This piece closes the top of a robot vacuum's fan housing and leads air in from the dirt bin above. Take the fan's axis and the housing's rim as datum.

- Housing: ABS, walls 2 mm thick round a spiral whose inside grows from 33 to 41 mm radius, then an exhaust duct to the left rear. The duct passes the tank bay's corner, 105.8 mm left of and 45.5 mm behind the axis, and ends at the robot's outer wall, over the exhaust slots in the underside. Inside, that wall has a radius of 147.5 mm about a point 22 mm ahead of the axis. The cover must close all of it for good and airtight.
- Impeller: 62 mm across, 15,000 rpm, top 1 mm below the rim.
- Above: a floor at +2.3 mm with a 40.6 mm round hole. On its upper face, at +4.3 mm, lies a foam seal of 36 mm bore. The bin presses it along a ring of 37.4 to 39.8 mm diameter, with about 10 N.

Flow is 5 l/s at up to 1,400 Pa. With the bin out, a small child's finger (5.6 mm probe) must not reach the impeller. Volume: 60,000 a year.

The joint is never opened again, so the cover is ABS, like the housing, and is welded on by ultrasound. A step, 0.15 mm clear of the walls, locates it for the weld.

If the cover lay flat on the walls, the weld couldn't be relied on to be airtight. So a pointed ridge, which ultrasound melts first, runs along the middle of each wall, 0.4 mm high and 0.8 mm wide at its foot. Until it melts, the ridge holds the cover 0.4 mm up. A step of 0.3 mm would then end 0.1 mm above the rim, where it locates nothing, so the step reaches 0.8 mm down in a band 1 mm wide along the walls. That leaves 0.4 mm of it inside the housing as the weld starts. The band passes the impeller's edge with 0.8 mm to spare.

At the duct's outer end there is no housing wall to weld to, and the cover stops 0.3 mm short of the robot's wall. Exhaust air would leak up through that slit, which is 55 mm long. To close it, the cover has a lip there, 1.5 mm thick, 5 mm down into the duct and 1.5 mm off the robot's wall. After the weld, a strip of soft foam 2 mm thick, 4 mm high and 55 mm long is glued to the lip's outer face, and the robot's wall squeezes it by a quarter. Below the strip, the housing's two side walls also end up to 0.7 mm short of the robot's wall. Soft foam 1 mm thick on their ends is asked of the housing's designer.

The plate is 2 mm thick on the walls and 2.3 mm between them, and fits under the floor above with 0.3 mm to spare. A 40 mm collar rises through the hole and ends flush at +4.3 mm, so the bin's ring presses the foam against solid plastic. The 36 mm bore has an eased mouth.

Six bars of 1.4 mm with gaps of 4 mm, tied by one cross bar, keep the finger out. They are 3.5 mm high for stiffness and stay 0.7 mm above the impeller. They leave about 700 of the bore's 1,018 mm² open, so 5 l/s pass at 7 m/s.

The model, in build123d:

```python
"""Fan cover. The origin lies on the fan's axis at the ground, 31.7 below the housing's rim; x runs to the robot's right, y forward."""

import math
from build123d import *

BODY_R = 150
FLOOR = 10
WALL, THIN, DRAFT = 2.5, 2, 0.6
SHUT_OFF = 3.2  # degrees: the lean of the duct's outer end
FLOOR_T = 3
INSIDE = FLOOR + FLOOR_T
VENT_FIRST = 196
VENT_PITCH = 2.1
VENTS = 10
BIN_SEAT = 36
FAN_Y = -22
INLET_D = 36
GRILLE_BARS, GRILLE_PITCH, GRILLE_T = 6, 5.4, 1.4
SCROLL_RIM = 31.7
SCROLL_R0 = 33
SCROLL_R1 = 41
OUTLET_W = 17
FLARE_X, OUTLET_R = -100, 133.5
BAY_X = 103.3
RIDGE_H, STEP_H, STEP_W = 0.4, 0.8, 1  # the weld's ridge, and the step that locates the cover
SEAL_GAP, SEAL_LIP_T, SEAL_LIP_H = 1.5, 1.5, 5  # the lip at the duct's outer end; foam 2 thick fills the gap
ADD, CUT, KEEP = Mode.ADD, Mode.SUBTRACT, Mode.INTERSECT


def polar(r, angle):
    return (r * math.cos(math.radians(angle)), r * math.sin(math.radians(angle)))


def row(count, pitch):
    return [pitch * (k - (count - 1) / 2) for k in range(count)]


def rect(x0, x1, y0, y1, r=0):
    with BuildSketch() as plan:
        with Locations(((x0 + x1) / 2, (y0 + y1) / 2)):
            RectangleRounded(abs(x1 - x0), abs(y1 - y0), r) if r else Rectangle(abs(x1 - x0), abs(y1 - y0))
    return plan.sketch


def pad(w, h, r=0, at=(0, 0)):
    return rect(at[0] - w / 2, at[0] + w / 2, at[1] - h / 2, at[1] + h / 2, r)


def discs(d, *places):
    with BuildSketch() as plan:
        with Locations(*(places or [(0, 0)])):
            Circle(d / 2)
    return plan.sketch


def outline(points, r=0):
    """A closed outline. A point (x, y, "arc") is the middle of an arc between its neighbours, and (x, y, radius) a rounded corner."""
    edges = []
    for before, here, ahead in zip(points[-1:] + points, points, points[1:] + points):
        if "arc" in here:
            edges.append(Edge.make_three_point_arc(before[:2], here[:2], ahead[:2]))
        elif "arc" not in ahead:
            edges.append(Edge.make_line(here[:2], ahead[:2]))
    with BuildSketch() as plan:
        make_face(edges)
        for x, y, radius in (corner for corner in points if len(corner) == 3 and "arc" not in corner and corner[2]):
            fillet(plan.vertices().sort_by_distance((x, y))[0], radius)
        if r:
            fillet(plan.vertices(), r)
    return plan.sketch


def level(shape, z):
    """The edges that lie flat at that height."""
    return [edge for edge in shape.edges() if all(abs((edge @ t).Z - z) < 0.001 for t in (0, 0.3, 0.6))]


def rooted(prism, start, radius):
    """The prism with a fillet to the plane that it stands on."""
    ground = Solid.make_box(8 * BODY_R, 8 * BODY_R, 1, start.shift_origin(start.from_local_coords((-4 * BODY_R, -4 * BODY_R))).offset(-1))
    body = ground.fuse(prism).solid()
    roots = [edge for edge in level(body, start.origin.Z) if edge.length < 8 * BODY_R - 1]
    return body.fillet(radius, roots).cut(ground).solid()


def draw(sketch, z0, z1, mode=ADD, draft=DRAFT, root=0, tip=0):
    """Extrudes a sketch from z0 to z1. It narrows toward z1 by the draft; walls to 3 mm go without the usual one.
    Root is a fillet to the face that it stands on; tip rounds its end, or the floor of a pocket."""
    depth, start = abs(z1 - z0), Plane((0, 0, z0), z_dir=(0, 0, z1 - z0))
    prisms = [extrude(Pos(0, 0, z0) * face, depth, dir=start.z_dir, mode=Mode.PRIVATE).solid() for face in sketch.faces()]
    if draft > DRAFT or draft and depth > 3.01:
        prisms = [prism.draft([face for face in prism.faces() if abs(face.normal_at().Z) < 0.5], start, draft) for prism in prisms]
    if tip:
        prisms = [prism.fillet(tip, level(prism, z1)) for prism in prisms]
    if root:
        prisms = [rooted(prism, start, root) for prism in prisms]
    add(prisms, mode=mode)


def spin(profile, mode=ADD):
    """Revolves a profile of (radius, z) about z."""
    add(revolve(Plane.XZ * outline(profile), Axis.Z, mode=Mode.PRIVATE), mode=mode)


def lean(height):
    return height * math.tan(math.radians(SHUT_OFF))


VENT_WAYS = [VENT_FIRST + k * VENT_PITCH for k in range(VENTS)]


def scroll_plan(grow=0):
    """A spiral that opens clockwise from the tongue, then the exhaust duct, which flares round the tank bay's corner to the slots."""
    start = 180 + math.degrees(math.asin((SCROLL_R1 - OUTLET_W - grow) / (SCROLL_R0 + grow)))
    points = []
    for k in range(9):
        at = polar(SCROLL_R0 + grow + (SCROLL_R1 - SCROLL_R0) * k / 8, start - (start + 90) * k / 8)
        points.append((*at, "arc") if k % 2 else at)
    corner, spread = grow - BAY_X - WALL - THIN - 0.4, 1.2 + math.degrees(grow / OUTLET_R)
    rear, front = VENT_WAYS[-1] + spread, VENT_WAYS[0] - spread
    end = [polar(corner / math.cos(math.radians(rear)), rear), polar(BODY_R + 5, rear), polar(BODY_R + 5, front), polar(OUTLET_R - 2, front)]
    return outline([*points, (corner, points[-1][1]), *[(x, y - FAN_Y) for x, y in end], (FLARE_X + 0.2 * grow, points[0][1])])


def inside_rim():
    """Trims the duct's end to clear the robot's outer wall."""
    rim, knee = BODY_R - WALL - 0.15, FLOOR + 11.2
    with Locations((0, -FAN_Y)):
        spin([(0, INSIDE), (OUTLET_R, INSIDE), (rim - lean(BIN_SEAT - knee), knee), (rim, BIN_SEAT), (0, BIN_SEAT)], KEEP)


def weld_ridge():
    """A pointed ridge along the middle of the housing's walls, which ultrasound melts first."""
    with BuildPart() as ridge:
        for side, mode in ((1, ADD), (-1, CUT)):
            foot = Pos(0, 0, SCROLL_RIM) * scroll_plan(THIN / 2 + side * RIDGE_H)
            tip = Pos(0, 0, SCROLL_RIM - RIDGE_H) * scroll_plan(THIN / 2 + side * 0.05)
            loft([foot, tip], ruled=True, mode=mode)
    return ridge.part


r, top = INLET_D / 2, SCROLL_RIM + THIN
with BuildPart() as cover:
    draw(scroll_plan(THIN), SCROLL_RIM, top)
    # the step that locates it for the weld: a band along the walls, deeper than the ridge is high
    draw(scroll_plan(-0.15), SCROLL_RIM, SCROLL_RIM - STEP_H)
    draw(scroll_plan(-0.15 - STEP_W), SCROLL_RIM - STEP_H, SCROLL_RIM - 0.3, CUT)
    add(weld_ridge())
    inside_rim()
    # a lip at the duct's outer end, for the foam that seals against the robot's wall
    face = BODY_R - WALL - SEAL_GAP
    draw(scroll_plan(-0.3) & discs(2 * face, (0, -FAN_Y)) - discs(2 * (face - SEAL_LIP_T), (0, -FAN_Y)), SCROLL_RIM, SCROLL_RIM - SEAL_LIP_H)
    draw(discs(INLET_D + 4), top, BIN_SEAT)
    spin([(0, BIN_SEAT), (r + 0.6, BIN_SEAT), (r + 0.05, BIN_SEAT - 0.8), (r, SCROLL_RIM - 1), (0, SCROLL_RIM - 1)], CUT)
    # a grille with gaps of 4 keeps a child's finger off the impeller while the bin is out
    bars = [pad(GRILLE_T, 2 * math.sqrt((r + 0.8) ** 2 - x**2), 0, (x, 0)).face() for x in row(GRILLE_BARS, GRILLE_PITCH)]
    draw(Sketch([*bars, pad(INLET_D + 1.6, 1.6).face()]), SCROLL_RIM - 0.3, SCROLL_RIM + 3.2)

result = cover.part
```
